Our small quadcopter reads its height from air pressure, and its own propellers spoil the reading: air moves past the sensor at up to 7 m/s. Sunlight on the port upsets it as well. Design the cover that cures both while slow pressure changes still get through.

It sits on a sticky frame round the sensor, 5.5 × 6 mm outside with 0.8 mm corner radii and a 2.5 × 3 mm window. The frame's top face is the datum; the sensor's top is 0.05 mm below it. Another board hangs 3.9 mm above the datum, with a screw head 1.2 mm high under it, partly over the frame. Neither must be touched. Quantity: 60,000 a year.

Air at 7 m/s has a pressure of about 29 Pa, which the sensor would take for more than 2 m of height. The cover must break up that flow without sealing the port, so I use plain open-cell foam, die cut from strip. It must be black, since pale foam this thin lets sunlight through to the port.

It has the frame's own outline, 5.5 × 6 mm with 0.8 mm corners, so it uses the whole adhesive band and is easy to line up. There is no hole: the foam spans the window, and air seeps through it from the top and all four sides. It carries no adhesive itself, since a film of glue across the window would close the port. At 1.5 mm thick it shades the sensor and stays 1.2 mm clear of the screw head above.

CAD program (OpenSCAD, mm):

```openscad
// Barometer foam. Open-cell pad that keeps light and propeller wash off the barometer's port.

$fn = 96;

foam = [5.5, 6];
foam_t = 1.5;
foam_corner = 0.8;

module rounded_rectangle(size, r) {
    offset(r = r)
        square([size[0] - 2 * r, size[1] - 2 * r], center = true);
}

linear_extrude(height = foam_t)
    rounded_rectangle(foam, foam_corner);
```
